- Closes the tray under a drone's motor, over the screw heads and shaft end.
- Datum: motor axis, at the height of the arm's axis. x points outward along the arm, z up.
- Tray pocket: x = −13.5 to 23, 24.4 wide, corner radius 3, open downward at z = −7.
- Four 2.2 mm self-tapping screws come in sideways through the tray's walls at x = ±10, z = −4.4.
- Inside, four motor screw heads reach down to z = −1.65, at x and y = ±8.8. The turning shaft ends at z = −3 on the axis.
- Loads: airflow and vibration. Rain, 45 °C.
- Yearly need: 400.

Nothing heavy rests on this cover, so it is a thin lid of sintered PA12, printed flat. It is 35.9 × 24.1 mm and lies flush in the pocket. At 1.2 mm thick, its inner face is at z = −5.8, which leaves 2.8 mm under the turning shaft.

The screws come from the side, and a 1.2 mm plate gives them nothing to bite. Four lugs, each 6 × 5 mm, therefore rise at the edges and put 2.6 mm of nylon above and below each screw's centre. They end at z = −1.8, just short of the motor's screw heads. Their 1.7 mm holes let the 2.2 mm screws cut their own thread, so no inserts are needed.

CAD program (build123d, mm):

```python
"""Tray cover."""

from build123d import *

PRINT_PLAY = 0.3
TRAY_HALF = 14
TRAY_Z = -7
POCKET_HALF = 12.2
POCKET_X = (-13.5, 23)
COVER_SCREW_X = 10
COVER_SCREW_Z = -4.4
COVER_T = 1.2


def both(a):
    return [(-a, 0), (a, 0)]


def square(a, b):
    return [(x, y) for y in (-b, b) for x in (-a, a)]


half = POCKET_HALF - PRINT_PLAY / 2
with BuildPart() as cover:
    with BuildSketch(Plane.XY.offset(TRAY_Z)) as floor, Locations((sum(POCKET_X) / 2, 0)):
        RectangleRounded(POCKET_X[1] - POCKET_X[0] - 2 * PRINT_PLAY, 2 * half, 3)
    extrude(amount=COVER_T)
    with BuildSketch(Plane.XY.offset(TRAY_Z)):
        with Locations(*square(COVER_SCREW_X, half - 2.5)):
            Rectangle(6, 5)
        add(floor.sketch_local, mode=Mode.INTERSECT)
    extrude(amount=2 * (COVER_SCREW_Z - TRAY_Z))
    with Locations((0, 0, COVER_SCREW_Z)), Locations(*both(COVER_SCREW_X)):
        Cylinder(0.85, 2 * TRAY_HALF, rotation=(90, 0, 0), mode=Mode.SUBTRACT)

result = cover.part
```
